Last stage of a row of bonded ejector nozzles in a vacuum lifter. It also has to hold the row in the body.

- Datum: its upstream end, z along the flow, mm.
- Upstream part: 7.95 spigot, 3 long, then a 6.4 nose ending at z 4, with a 5 mm jet opening. The throat before it is 4.
- A suction room surrounds this part from z 0 to 14.
- Next comes an 8 mm wall, z 14 to 22, tapped M11 x 1 with a 10 core. Beyond it is an exhaust duct, 20 deep.
- The row is fitted and drawn from the exhaust side through a way 11.8 wide, in line with it. It must press a seal at the row's far end, with 1 N m, and be removable with an ordinary key.
- Exhaust air leaves along the axis.
- Three to a lifter; 300 a year.

Since the row enters from the exhaust side, its last piece can be its screw. I turn this diffuser from C360 brass, thread it M11 x 1, cross-drill it and broach a key socket.

The thread runs from z 14 to 30: it fills the 8 mm wall and stands 8 into the 20 mm duct. An 11 crest passes the 11.8 way. The barrel ahead of it is 9.65, so it clears the 10 core.

An 8 mm mouth, 9 deep, takes the spigot. Two 4.5 cross-drillings at z 6 give four windows between z 3.75 and 8.25, past the spigot and inside the suction room. The throat is 5.5 and widens to 7.1 over 10.5 mm, which slows the air before it leaves.

The socket is a 7 mm hexagon, 4 deep, round a 7.1 bore 4.5 deep. The broach cuts only the corners, and the exhaust leaves through the socket.

The model, in CadQuery:

```python
"""Third diffuser. The cartridge's head; the air leaves through its key socket."""

import math
import cadquery as cq

M11_FINE_D = 11
DRILL_POINT = 118
D, LENGTH = 9.65, 30
MOUTH, MOUTH_DEPTH = 8, 9
WINDOW, WINDOW_AT = 4.5, 6
THROAT, EXIT, CONE = 5.5, 7.1, 10.5
NOZZLE_CHAMFER = 0.3
MOUTH_CHAMFER = 0.3
HEAD_THREAD_L, HEAD_LEAD, HEAD_CHAMFER = 16, 1.4, 0.6  # the third diffuser screws into the muffler's wall and clamps its cartridge
HEAD_HEX, HEAD_HEX_DEPTH, HEAD_PILOT_DEPTH = 7, 4, 4.5  # for an ISO 2936 key
POINT_SLOPE = 1 / math.tan(math.radians(DRILL_POINT / 2))


def nozzle_outside():
    """The outer profile (radius, z) from the upstream end on."""
    r, c = D / 2, NOZZLE_CHAMFER
    crest, start = M11_FINE_D / 2, LENGTH - HEAD_THREAD_L
    return [(r - c, 0), (r, c), (r, start - HEAD_LEAD), (crest, start), (crest, LENGTH - HEAD_CHAMFER), (crest - HEAD_CHAMFER, LENGTH)]


def nozzle_bore():
    """The bore's profile (radius, z) from the downstream end back."""
    mouth, throat, wide = MOUTH / 2, THROAT / 2, EXIT / 2
    cone_end = LENGTH - HEAD_PILOT_DEPTH
    return [
        (wide, LENGTH),
        (wide, cone_end),
        (throat, cone_end - CONE),
        (throat, MOUTH_DEPTH + (mouth - throat) * POINT_SLOPE),
        (mouth, MOUTH_DEPTH),
        (mouth, MOUTH_CHAMFER),
        (mouth + MOUTH_CHAMFER, 0),
    ]


def nozzle():
    """One stage; the air runs along +z, and draws more air in through the windows."""
    stage = (
        cq.Workplane("XZ")
        .polyline(nozzle_outside() + nozzle_bore())
        .close()
        .revolve(360, (0, 0, 0), (0, 1, 0))
    )
    for plane in ("YZ", "XZ"):
        window = cq.Workplane(plane, origin=(0, 0, WINDOW_AT)).circle(WINDOW / 2).extrude(D, both=True)
        stage = stage.cut(window)
    return stage


socket = (
    cq.Workplane("XY", origin=(0, 0, LENGTH))
    .polygon(6, HEAD_HEX / math.cos(math.radians(30)))
    .extrude(-HEAD_HEX_DEPTH)
)

result = nozzle().cut(socket)
```
